Process gases for an etcher are metered in an extracted cabinet on two legs, 710 mm over their outer faces. This part is its wall on three sides; floor, roof and a 10 kg door close the rest. Datum: middle of the lower edge of the wall facing the machine; depth runs toward the door. That wall carries a 15 kg panel on four M5 screws at ±333 mm, 76 and 700 mm up, and passes pipes at 312 mm right, 373 and 426 mm up. Through the left wall come nine pipes at 44.7 mm depth, from 723 mm up, each 51.5 mm lower; an M16 union at 79 mm depth, 271 mm up; and an M90 extract spigot with a 110 mm flange at 120 mm depth, 720 mm up. Hinges screw to the right wall with M4 at 170 mm depth, 22 mm above and below 110 and 680 mm. Pipes wear 25 mm grommets. Thirty yearly.

The spigot sets the size. Its flange reaches 175 mm deep and 775 mm up, so the walls are 180 mm deep and 790 mm high. The width follows the legs, 710 mm.

I fold all three walls from one blank of 2 mm DC01, so its upright corners have no seam to leak. Along the door opening each side turns in by 12 mm, which stiffens the free edge and gives the door something to shut against. Floor and roof are flat sheets welded in afterwards, and the whole is then powder-coated.

An open door pulls on its upper hinge with about 98 N × 360 / 570 = 62 N. Two M4 threads cut straight into the 2 mm wall share that easily, so no nuts are needed inside.

Every pipe hole is 25 mm for the same grommet. The panel's screws have plain 5.5 mm holes.

The part in FreeCAD (millimetres):

```python
"""Gas box."""

import FreeCAD as App
import Part
from FreeCAD import Vector

LEFT = Vector(-1, 0, 0)
RIGHT = Vector(1, 0, 0)
FRONT = Vector(0, -1, 0)
SIDES = (-1, 1)
CLEAR = {3: 3.4, 4: 4.5, 5: 5.5, 6: 6.6, 8: 9, 10: 11, 16: 16.5, 20: 20.5, 22: 22.5}
SHEET = 2
GAS_W = 710
GAS_D = 180
GAS_H = 790
GAS_LIP = 12
DOOR_GAP = 2
INLET_TOP = 723
INLET_PITCH = 51.5
INLETS = 9
GROMMET_D = 25
GAS_SPACER, GAS_PANEL_T, GAS_PANEL_SCREWS = 20, 5, [(s * 333, z) for s in SIDES for z in (76, 700)]
GAS_PANEL_Y = SHEET + GAS_SPACER + GAS_PANEL_T
STICK_PLATE_T = 5
STICK_AXIS = 12.7
STICK_FOOT_Y = GAS_PANEL_Y + STICK_PLATE_T
STICK_Y = STICK_FOOT_Y + STICK_AXIS
INLET_Z = [INLET_TOP - k * INLET_PITCH for k in range(INLETS)]
MANIFOLD_X = 312
OUTLETS_Z = (426, 373)
EXTRACT_AT = (120, 720)
PURGE_INLET = (79, 271)
DOOR_HINGES_Z = (110, 680)
DOOR_AXIS = (GAS_W / 2 + 11, GAS_D + DOOR_GAP / 2)
LEAF_SCREWS = (11, 22)


def rounded_box(inset, r):
    """The box's full-height block, inset from its outer faces, with rounded upright edges."""
    block = Part.makeBox(GAS_W - 2 * inset, GAS_D - 2 * inset, GAS_H, Vector(inset - GAS_W / 2, inset, 0))
    upright = [e for e in block.Edges if e.BoundBox.ZLength > GAS_H / 2]
    return block.makeFillet(r, upright)


def drill(shape, points, way, d, depth):
    """Holes that go in against way; a tapped hole has its thread's major diameter."""
    return shape.cut([Part.makeCylinder(d / 2, depth, Vector(*point), -way) for point in points])


def leaf_screws(s, x=GAS_W / 2):
    return [(x, DOOR_AXIS[1] + s * LEAF_SCREWS[0], z + k * LEAF_SCREWS[1]) for z in DOOR_HINGES_Z for k in SIDES]


x = GAS_W / 2

# Folded sheet, with an inside radius of one thickness
p = rounded_box(0, 2 * SHEET).cut(rounded_box(SHEET, SHEET))

# Door opening between the lips
p = p.cut(Part.makeBox(GAS_W - 2 * GAS_LIP, 3 * SHEET, GAS_H, Vector(GAS_LIP - x, GAS_D - 2 * SHEET, 0)))

p = drill(p, [(-x, STICK_Y, z) for z in INLET_Z], LEFT, GROMMET_D, SHEET)
p = drill(p, [(MANIFOLD_X, 0, z) for z in OUTLETS_Z], FRONT, GROMMET_D, SHEET)
p = drill(p, [(-x, *EXTRACT_AT)], LEFT, 90.5, SHEET)
p = drill(p, [(-x, *PURGE_INLET)], LEFT, CLEAR[16], SHEET)
p = drill(p, [(u, 0, z) for u, z in GAS_PANEL_SCREWS], FRONT, CLEAR[5], SHEET)
p = drill(p, leaf_screws(-1), RIGHT, 4, SHEET)

result = p
Part.show(result)
```
